Design the fork leg for a child's unicycle: it joins one wheel bearing's housing to the central crown. The same piece serves both sides, so we need 40,000 a year.

Datum is the bearing's centre, with the leg rising from it.
- Housing: half-round, 22 mm outside radius, 16.3 mm wide. Its bolts stand 27.5 mm ahead and behind, under 10 mm washers, and need a socket.
- Crown: upright tube, 32 mm outside, axis 41.5 mm inboard, from 239.5 to 279.5 mm up.
- Tyre: 222.5 mm radius about the axle; its side is 18.5 mm inboard.
- Crank: its pedal end sweeps past 30.5 mm outboard.

A landing puts 900 N down each leg. Kerbs also push the wheel backward. Rain and knocks are normal, and the whole machine has to be light enough for a child to carry.

The room between tyre and crank decides the section: shallow across, broad fore and aft, where kerbs push. I use flat oval S235 tube, 30 x 15 mm with a 1.2 mm wall. It clears the tyre by 11 mm and the crank's pedal end by 23 mm, and leaves 7.5 mm to the bolt washers.

The leg runs straight up to 220 mm above the bearing, past nearly all of the tyre's height, then bends 55 degrees toward the crown. The bend radius is 45 mm, three times the tube's depth, so that the thin wall does not buckle. Both ends are coped, to 22 and 16 mm radius, to sit closely for welding.

In a landing, 900 N on the full 41.5 mm lever gives 92 MPa in bending, plus 10 MPa of compression, against 235 MPa.

A kerb hit from ahead is the weak case: a pair of legs yields at about 1.0 kN at the axle. A thicker wall would help, at the price of mass.

The model, in CadQuery:

```python
"""Leg. From the bearing's centre up and over toward +y; coped to the holder and to the crown."""

import math

import cadquery as cq

BEARING_Y = 41.5
BEARING_D = 40
HOLDER_T = 2
HOLDER_R = BEARING_D / 2 + HOLDER_T
LEG_W, LEG_T, LEG_WALL, LEG_CORNER = 30, 15, 1.2, 7  # flat oval tube
LEG_START, LEG_BEND_Z, LEG_BEND, LEG_BEND_R, LEG_TOP = 14, 220, 55, 45, 22
CROWN_D = 32


def bend_point(angle):
    a = math.radians(angle)
    return LEG_BEND_R * (1 - math.cos(a)), LEG_BEND_Z + LEG_BEND_R * math.sin(a)


path = (
    cq.Workplane("YZ")
    .moveTo(0, LEG_START)
    .lineTo(0, LEG_BEND_Z)
    .threePointArc(bend_point(LEG_BEND / 2), bend_point(LEG_BEND))
    .polarLine(LEG_TOP, 90 - LEG_BEND)
    .wire()
)


def flat_oval(width, thickness, corner):
    profile = cq.Sketch().rect(width, thickness).vertices().fillet(corner)
    return cq.Workplane("XY", origin=(0, 0, LEG_START)).placeSketch(profile).sweep(path)


holder = cq.Workplane("XZ").circle(HOLDER_R).extrude(LEG_T, both=True)
crown = (
    cq.Workplane("XY", origin=(0, BEARING_Y, LEG_BEND_Z))
    .circle(CROWN_D / 2)
    .extrude(2 * LEG_BEND_R)
)

leg = (
    flat_oval(LEG_W, LEG_T, LEG_CORNER)
    .cut(flat_oval(LEG_W - 2 * LEG_WALL, LEG_T - 2 * LEG_WALL, LEG_CORNER - LEG_WALL))
    .cut(holder)
    .cut(crown)
)

result = leg
```
